Background: each wing of a flapping robot turns on an upright 1.5 mm shaft with a ball bearing at either end. This part holds one bearing at the end of two carbon rods. Datum: the shaft's axis and the module's outer plane.

- Bearing 1.5 × 4 × 1.2 mm. Its outer face lies 0.6 mm inside the outer plane, and it goes in from the module's side.
- A collar on the shaft, 2.2 mm across, turns in the space outside the bearing.
- Rods 0.8 mm, 1.3 mm either side of centre and 1.4 mm inside the outer plane. Their ends stop 2.9 mm short of the shaft's axis.
- A turning hub passes 3 mm inside the outer plane. At the upper bearing its nose, 3.2 mm across at the root and 2.4 mm at the tip, reaches on through the seat to the inner ring and carries the lift into it.
- Load: 0.1 N of lift toward the outer plane, and up to 1.5 N sideways at 35 Hz.
- The part must find its own line on the rods before it is fixed.
- 80 a year, as light as possible.

Lift pushes the bearing outward, so the seat needs a floor on that side and can stay open toward the module. At rest the wing's weight hangs from the collar and pushes the upper bearing the other way, so the outer ring is glued into its seat.

I print it in resin, seat up. A printed bore comes out small, so the seat is reamed to 4 mm H7.

- **Floor:** 0.6 mm thick, with a 3.3 mm eye. It catches only the outer ring and lets the 2.2 mm collar turn.
- **Ring:** 5.2 mm outside, a 0.6 mm wall, and 2.5 mm high, which leaves 0.5 mm to the hub.
- **Rod sockets:** 1.0 mm bore, 0.2 mm over the rods. They end 2.6 mm from the shaft's axis, 0.3 mm behind the rods' ends. The housing can therefore shift until the shaft has lined it up, and is then glued.
- **Tail:** a flat oval, 4.8 × 2.2 mm, gives each socket 0.6 mm of wall and 2.8 mm of depth.
- Chamfers of 0.3 mm lead in the bearing and the rods.

CAD program (build123d, mm):

```python
"""Bearing housing. The end of a bridge: a seat 4 H7 for the 681X bearing, which opens toward the module, and two rod sockets."""

from build123d import *

GEAR_MODULE = 0.3
PINION_TEETH = 7
SECTOR_TEETH = 63  # of the whole wheel
MOTOR_X = 3.9
SHAFT_X = MOTOR_X + GEAR_MODULE * (PINION_TEETH + SECTOR_TEETH) / 2
GLUE_PLAY = 0.2  # on the diameter, in printed sockets
SETTING_ROOM = 0.3  # behind the rods' ends: the housing floats until the shaft has put it in line
LEAD_IN = 0.3
BRIDGE_ROD_D = 0.8
BRIDGE_SOCKET_D = BRIDGE_ROD_D + GLUE_PLAY
BRIDGE_ROD_LENGTH = 23
BRIDGE_ROD_Y = 1.3
BRIDGE_ROD_Z = 1.4
BEARING_D = 4
HOUSING_D = 5.2
HOUSING_HEIGHT = 2.5
HOUSING_LIP = 0.6
HOUSING_EYE_D = 3.3
HOUSING_TAIL = 5.4
HOUSING_TAIL_HEIGHT = 2.2
UPRIGHT = (Align.CENTER, Align.CENTER, Align.MIN)

socket_floor = BRIDGE_ROD_LENGTH / 2 + SETTING_ROOM - SHAFT_X
with BuildPart() as housing:
    Cylinder(HOUSING_D / 2, HOUSING_HEIGHT, align=UPRIGHT)
    fillet(housing.edges().group_by(Axis.Z)[0], 0.3)
    with BuildSketch(Plane.YZ.offset(socket_floor + HOUSING_LIP)):
        with Locations((0, BRIDGE_ROD_Z)):
            SlotCenterToCenter(2 * BRIDGE_ROD_Y, HOUSING_TAIL_HEIGHT)
    extrude(amount=-HOUSING_TAIL - socket_floor - HOUSING_LIP)
    with Locations((0, 0, HOUSING_HEIGHT)):
        CounterBoreHole(HOUSING_EYE_D / 2, BEARING_D / 2, HOUSING_HEIGHT - HOUSING_LIP)
    chamfer(housing.faces().sort_by(Axis.Z)[-1].inner_wires()[0].edges(), LEAD_IN)
    with BuildSketch(Plane.YZ.offset(socket_floor)):
        with Locations((-BRIDGE_ROD_Y, BRIDGE_ROD_Z), (BRIDGE_ROD_Y, BRIDGE_ROD_Z)):
            Circle(BRIDGE_SOCKET_D / 2)
    extrude(amount=-HOUSING_TAIL, mode=Mode.SUBTRACT)
    chamfer([mouth.edge() for mouth in housing.faces().sort_by(Axis.X)[0].inner_wires()], LEAD_IN)

result = housing.part
```
